Wanted: the level beam at the end of a mast, from which a flat light and a camera look down on a conveyor. 120 a year, indoors, painted.

Its datum is the point where its centre line meets that of the mast's arm; x along the beam, y left to right as seen from its free end, z up. The arm is a 60 x 60 x 3 square tube, cut to suit; seen from above, the beam turns off it by 50 degrees, clockwise.

- Light, 5 kg: its cross bar lies against the plane z = -30, with M5 screws at x = 165, y = ±11.
- Camera plate, 0.8 kg: against the plane y = -30, M5 screws at x = 200 and 250, z = 0. A second place at x = 100 and 150 is wanted.
- Leads come through the arm and leave on the camera's side near x = 55. Their plugs need a 25 mm hole.
- The light's front edge is at x = 470; stay behind it.

Screws are fitted from outside only.

The planes 30 mm from the axis and the hollow arm both point to a 60 mm square tube. It is S235, sawn at 25 degrees, half the turn, so that it meets the arm's matching cut and the leads run on inside.

Strength doesn't set the wall. The light's 49 N, even at x = 250, makes only 12 N m, under 1 MPa. The threads do: nobody can reach inside with a nut, so the M5 screws hold in the wall itself. At 5 mm it gives six turns of thread; the arm's 3 mm would give fewer than four.

Threaded holes follow the neighbours: four underneath for the cross bar, and four along the camera's side, as light and camera have two places each. A 25 mm hole at x = 55, at mid-height, lets the plugs out.

The cross bar's second pair, at x = 65, y = ±11, lets the light move along with the camera. If the light stayed, the camera's second place couldn't be used: its 76 mm wide plate would run 13 mm into the 30 mm cross bar, and the camera would face the light's back, 100 mm from the middle of the hole that it looks through. With the light moved, the plate clears the bar by 7 mm.

The beam ends square at x = 360, behind the light's edge in both places: in the second, that edge lies at x = 370.

The model, in OpenSCAD:

```openscad
// Mast beam.

$fn = 96;
eps = 0.01;

TUBE_R = 6;
MAST_Y = 215;
MAST_TURN = -40;
MAST_TUBE = 60;
MAST_REACH = 389;
BEAM_L = 360;
BEAM_WALL = 5;
KNEE_TURN = 90 + MAST_TURN;
BEAM_Y = MAST_Y + MAST_REACH * sin(MAST_TURN);
LIGHT_Y = -260;
CROSS_Y = 60;
LEAD_HOLE_D = 25;
SCREW_M = 5;
LIGHT_X = BEAM_Y - LIGHT_Y;  // the light's place along the beam

module rounded_square(w, r) {
    offset(r = r) square(w - 2 * r, center = true);
}

module box_tube(w, wall, r, x) {
    translate([x[0], 0, 0])
        rotate([90, 0, 90])
            linear_extrude(x[1] - x[0])
                difference() {
                    rounded_square(w, r);
                    rounded_square(w - 2 * wall, r - wall);
                }
}

// Takes away what lies before a plane through the origin, turned about z.
module mitre(across) {
    rotate([0, 0, across])
        translate([-2 * MAST_TUBE, -MAST_TUBE, -MAST_TUBE])
            cube(2 * MAST_TUBE);
}

module drill_under(x, y, d) {
    translate([x, y, -MAST_TUBE / 2 - eps])
        cylinder(d = d, h = BEAM_WALL + 2 * eps);
}

module drill_front(x, d) {
    translate([x, -MAST_TUBE / 2 - eps, 0])
        rotate([-90, 0, 0])
            cylinder(d = d, h = BEAM_WALL + 2 * eps);
}

difference() {
    box_tube(MAST_TUBE, BEAM_WALL, TUBE_R, [-MAST_TUBE, BEAM_L]);
    mitre(KNEE_TURN / 2);

    // cross screws
    for (s = [-1, 1]) drill_under(LIGHT_X - CROSS_Y, s * 11, SCREW_M);
    // camera plate screws
    for (y = [-25, 25]) drill_front(LIGHT_X - y, SCREW_M);

    for (x = [100, 150]) drill_front(x, 5);  // the camera's other place
    for (s = [-1, 1]) drill_under(65, s * 11, 5);  // the light's other place, under the camera's
    drill_front(55, LEAD_HOLE_D);  // leads of camera and light
}
```
